When a 3 kg walking robot falls on its back, four of these blocks take the blow, up to 5.4 J in all, and the robot then lies on them on carpet. Each is fixed to a flat aluminium face 30 mm wide and 20 mm high, which may be loaded with 375 N; measured from that face, nothing else on the robot's torso stands further out than the face itself. Sometimes only two blocks land first, and sixteen are needed a year.

The block has to swallow 1.35 J when all four land, without passing more than 375 N to its seat. Closed-cell polyethylene foam of 70 kg/m³ does that by crushing and then recovers; solid rubber of this size would be far stiffer.

It is cut from 20 mm sheet, so the sheet's thickness gives the height of the seat. The outline is 25 mm wide and 32 mm deep. At three fifths of the depth, 19 mm, the foam carries about 0.3 MPa, or 150 N on 500 mm². By then it has taken roughly 0.1 J per cm³, 1.5 J in its 16 cm³, so the share of 1.35 J needs only about 18 mm. With only two blocks landing, each must take 2.7 J, and that sets the depth. A block 25 mm deep would take 1.2 J in its first 15 mm and reach 375 N at about 20 mm; those last 5 mm add only some 1.1 J, so with 2.3 J it would miss by 0.4 J, and load its seat beyond 375 N. At 32 mm the block reaches the same force at about 26 mm, and has then taken about 2.3 × 32/25 = 2.9 J. That is still close to the limit and must be tried. The trial must also show that the block, now deeper than it is wide or high, doesn't lean aside under the blow.

The two outer corners are rounded by 3 mm. Those at the seat stay square, for the full glued area.

The part in OpenSCAD (millimetres):

```openscad
// Bumper. Closed-cell polyethylene foam of 70 kg/m3: 0.14 MPa at a quarter of its depth, 0.3 MPa at three fifths. Its glued face is y = 0.

$fn = 96;

bumper_w = 25; // the robot falls and lies on four of them
bumper_h = 20;
bumper_depth = 32;
corner_r = 3;

// A rectangle on y = 0 with its two far corners rounded.
module outline(w, depth, r) {
    hull() {
        translate([-w / 2, 0])
            square([w, depth - r]);
        for (x = [-1, 1])
            translate([x * (w / 2 - r), depth - r])
                circle(r);
    }
}

// A backward fall brings up to 5.4 J. The four give 18 at 560 N in all, and the floor stays 14 from their seats; two alone must take 2.7 J each, and reach 375 N at 26 with 2.9 taken
module bumper() {
    linear_extrude(bumper_h, center = true)
        outline(bumper_w, bumper_depth, corner_r);
}

bumper();
```
